Moving table of a linear axis, 400 a year. Heights count from the bench, lengths from mid-table.

- Below: two guide blocks, 34 wide and 57 long, tops at 49, centres at ±31, M4 threads on 26 x 26. They must line up.
- The frame's top is at 64, with an opening 40 wide.
- Above: tooling at 82. Rows 52 apart, five holes at 25 pitch: M5, the middle pair 5 H7.
- Each belt end has a clamp. Its head, 38 wide, sits at height 52 beyond ±65, held by M4 screws at ±78, 14.5 either side. Its tail, 22.6 wide and from 55 to 64.5, reaches inward to ±21; from 9.3 off the centreline outward its underside is rebated to 56, over the block screws' heads. An M5 screw at height 70 pulls it in.
- Bumpers, 15 across, meet the carriage at ±85, height 45.5.
- The blocks' rail, its top at 37.5, runs on under the carriage's ends. Each block has a grease port in its top, 14.5 off the centreline and 8 from mid-table, the two on opposite sides; M6 nipples feed them from the table's sides.
- The carriage also bears a hood on each end of the table (two M3 at height 73, 18 either side), a sensor flag on the neck, across from the blocks' shoulder (two M3 at height 52, 9 apart about one block's centre), and a strip 38.4 wide and 1.5 thick, slid in over the block screws.

Payload 20 kg, thrust 600 N, belt tension up to 1,270 N.

Table, neck and belt tunnel share one section, so it is extruded in 6063 and milled where accuracy or a change of shape is needed. The table is 63 wide with its underside at 65, 1 mm over the frame. The neck is 36 wide, 2 mm clear on each side of the opening. The tunnel, 24.6 by 10, takes both clamps' tails.

From below, a recess 120 long is cut to height 49 for the blocks. One shoulder is left on a single side, and both blocks lie against it.

At each end the table is cut back to leave a tongue 20 long, from height 39 to 52. Its top seats the clamp's head and its end meets the bumper.

The block screws go down 8 mm wells between the two rows of tooling holes. They are ISO 7380 button heads, 2.2 high: from the wells' floor at 53.5 they end at 55.7, 0.3 under the rebates in the clamps' tails. A cap head, 4 high, would end at 57.5 and foul them. The screws clamp 4.5 mm of metal, little more than their own diameter. So short a grip loses part of its preload as the faces bed in, so they go in with medium threadlocker, which keeps them from turning loose. The M5 tension threads are 14 deep.

The part in CadQuery (millimetres):

```python
"""Carriage."""

import math
import cadquery as cq

PITCH = {3: 0.5, 4: 0.7, 5: 0.8, 6: 1}
TAP_DRILL = {3: 2.5, 4: 3.3, 5: 4.2, 6: 5}
CLEAR = {3: 3.4, 4: 4.5, 5: 5.5}
RAIL_Z = 25
BLOCK_W = 34
BLOCK_H = 24
BLOCK_HOLES = 26
BLOCK_Y = 31
TABLE_W = 63
TABLE_L = 130
TABLE_BEVEL = 2
TABLE_Z = (65, 82)
NECK_W = 36
TONGUE_Z = (39, 52)
TONGUE_L = 20
DATUM_T, DATUM_TOP, DATUM_L = 2.5, 51, 94  # the shoulder that lines up both blocks
TABLE_ROWS, TABLE_PITCH, TABLE_THREAD, DOWEL_D, DOWEL_DEPTH = 52, 25, 10, 5, 8
BAND_W = 36
BAND_GROOVE = 39
BAND_Z = (77.5, 79.4)
TUNNEL_W, TUNNEL_Z, RECESS_L = 24.6, (54.8, 64.8), 120
SEAT_Z = RAIL_Z + BLOCK_H
BLOCK_GRIP = 4.5  # what the block screws clamp: a short grip, so they need threadlocker
WELL_D, WELL_Z = 8, SEAT_Z + BLOCK_GRIP  # wells for the block screws, under the strip
GREASE_X, GREASE_Y, GREASE_Z, GREASE_D = 15, 8, 72, 3
NOSE_SCREW = (18, 73)
NOSE_THREAD = 8
NIPPLE_THREAD = 8
FLAG_THREAD = 6
GRIP_SCREW_X = 14.5
HOLD_Y = 78
TENSION_Z = 70
TENSION_THREAD = 14
FLAG_HOLE_Z = 52
FLAG_HOLES = 9
SIDES = (1, -1)


def facing(way, tool, *points):
    """Copies of a tool whose z points out of a face."""
    places = [cq.Location(cq.Plane(origin=p, normal=way)) for p in points]
    return cq.Workplane().newObject([tool.val().moved(place) for place in places])


def level(z):
    """A horizontal workplane."""
    return cq.Workplane("XY", origin=(0, 0, z))


def round_part(*outline):
    """A body of revolution about z, from (radius, z) corners."""
    return cq.Workplane("XZ").polyline(outline).close().revolve(360, (0, 0, 0), (0, 1, 0))


def drilled(d, depth):
    """A blind hole with the point of a 140 degree drill."""
    return round_part((0, 0), (0, -depth - d / 2 * math.tan(math.radians(20))), (d / 2, -depth), (d / 2, 0))


def core_depth(size, depth):
    return depth + math.ceil(3 * PITCH[size])


def tapped(size, depth):
    """A blind thread, at its major diameter, with its core hole."""
    thread = cq.Workplane("XY").circle(size / 2).extrude(-depth)
    return drilled(TAP_DRILL[size], core_depth(size, depth)).union(thread)


def slab(x, y, z):
    """A box between two x, two y and two z."""
    return (
        cq.Workplane("XY")
        .box(abs(x[1] - x[0]), abs(y[1] - y[0]), abs(z[1] - z[0]))
        .translate((sum(x) / 2, sum(y) / 2, sum(z) / 2))
    )


def both_sides(half):
    """An outline from its right half."""
    return [*half, *[(-x, z) for x, z in reversed(half) if x]]


def carriage_section():
    under, top = TABLE_Z
    band, edge = BAND_W / 2, TABLE_W / 2
    half = [(NECK_W / 2, TONGUE_Z[0]), (NECK_W / 2, under), (edge, under), (edge, top - TABLE_BEVEL), (edge - TABLE_BEVEL, top),
            (band + TABLE_BEVEL, top), (band, top - TABLE_BEVEL), (band, BAND_Z[1]), (BAND_GROOVE / 2, BAND_Z[1]), (BAND_GROOVE / 2, BAND_Z[0])]
    return both_sides(half)


def block_screws():
    return [(a * BLOCK_HOLES / 2, end * BLOCK_Y + b * BLOCK_HOLES / 2) for end in SIDES for b in SIDES for a in SIDES]


def table_holes(steps):
    return [(side * TABLE_ROWS / 2, k * TABLE_PITCH) for side in SIDES for k in steps]


across, end_y = (-TABLE_W, TABLE_W), TABLE_L / 2
along = (-end_y - TONGUE_L, end_y + TONGUE_L)
carriage = (
    cq.Workplane("XZ", origin=(0, along[1], 0))
    .polyline(carriage_section())
    .close()
    .extrude(along[1] - along[0])
    .union(slab((-BLOCK_W / 2 - DATUM_T, 0), along, (TONGUE_Z[0], DATUM_TOP)))
    .edges("|Y")
    .filter(lambda e: e.Center().z < TABLE_Z[0] + 0.1)
    .fillet(0.5)
    .cut(slab((-TUNNEL_W / 2, TUNNEL_W / 2), along, TUNNEL_Z).edges("|Y").fillet(0.5))
)
# a tongue at each end carries a belt clamp and meets the bumper
for end in SIDES:
    carriage = carriage.cut(slab(across, (end * end_y, end * TABLE_L), (TONGUE_Z[1], TABLE_Z[1])))
carriage = (
    carriage.copyWorkplane(level(TONGUE_Z[1]))
    .pushPoints([(side * GRIP_SCREW_X, end * HOLD_Y) for end in SIDES for side in SIDES])
    .hole(4)
)
# the blocks lie in the recess between, both against one shoulder
recess_z = (TONGUE_Z[0], SEAT_Z)
recess = slab((-TABLE_W / 2, TABLE_W / 2), (-RECESS_L / 2, RECESS_L / 2), recess_z).cut(
    slab((-TABLE_W, -BLOCK_W / 2), (-DATUM_L / 2, DATUM_L / 2), recess_z)
)
carriage = (
    carriage.cut(recess)
    .copyWorkplane(level(BAND_Z[0]))
    .pushPoints(block_screws())
    .cboreHole(CLEAR[4], WELL_D, BAND_Z[0] - WELL_Z)
)
# tool face: eight M5, and two 5 H7 holes for ISO 2338 dowels
threads = [(x, y, TABLE_Z[1]) for x, y in table_holes((-2, -1, 1, 2))]
dowels = [(x, y, TABLE_Z[1]) for x, y in table_holes((0,))]
carriage = (
    carriage.cut(facing((0, 0, 1), tapped(5, TABLE_THREAD), *threads))
    .cut(facing((0, 0, 1), drilled(DOWEL_D - 0.2, DOWEL_DEPTH + 2), *dowels))
    .copyWorkplane(level(TABLE_Z[1]))
    .pushPoints(table_holes((0,)))
    .hole(DOWEL_D, DOWEL_DEPTH)
)
for end in SIDES:
    nose = [(side * NOSE_SCREW[0], end * end_y, NOSE_SCREW[1]) for side in SIDES]
    carriage = carriage.cut(facing((0, end, 0), tapped(5, TENSION_THREAD), (0, end * end_y, TENSION_Z)))
    carriage = carriage.cut(facing((0, end, 0), tapped(3, NOSE_THREAD), *nose))
    # a grease way from the side to each block
    nipple = (end * TABLE_W / 2, end * GREASE_Y, GREASE_Z)
    carriage = (
        carriage.cut(facing((end, 0, 0), tapped(6, NIPPLE_THREAD), nipple))
        .cut(facing((end, 0, 0), drilled(GREASE_D, TABLE_W / 2 - GREASE_X), nipple))
        .cut(facing((0, 0, -1), drilled(GREASE_D, GREASE_Z - SEAT_Z + 2), (end * GREASE_X, end * GREASE_Y, SEAT_Z)))
    )
flag = [(NECK_W / 2, BLOCK_Y + k * FLAG_HOLES / 2, FLAG_HOLE_Z) for k in SIDES]
carriage = carriage.cut(facing((1, 0, 0), tapped(3, FLAG_THREAD), *flag))

result = carriage
```
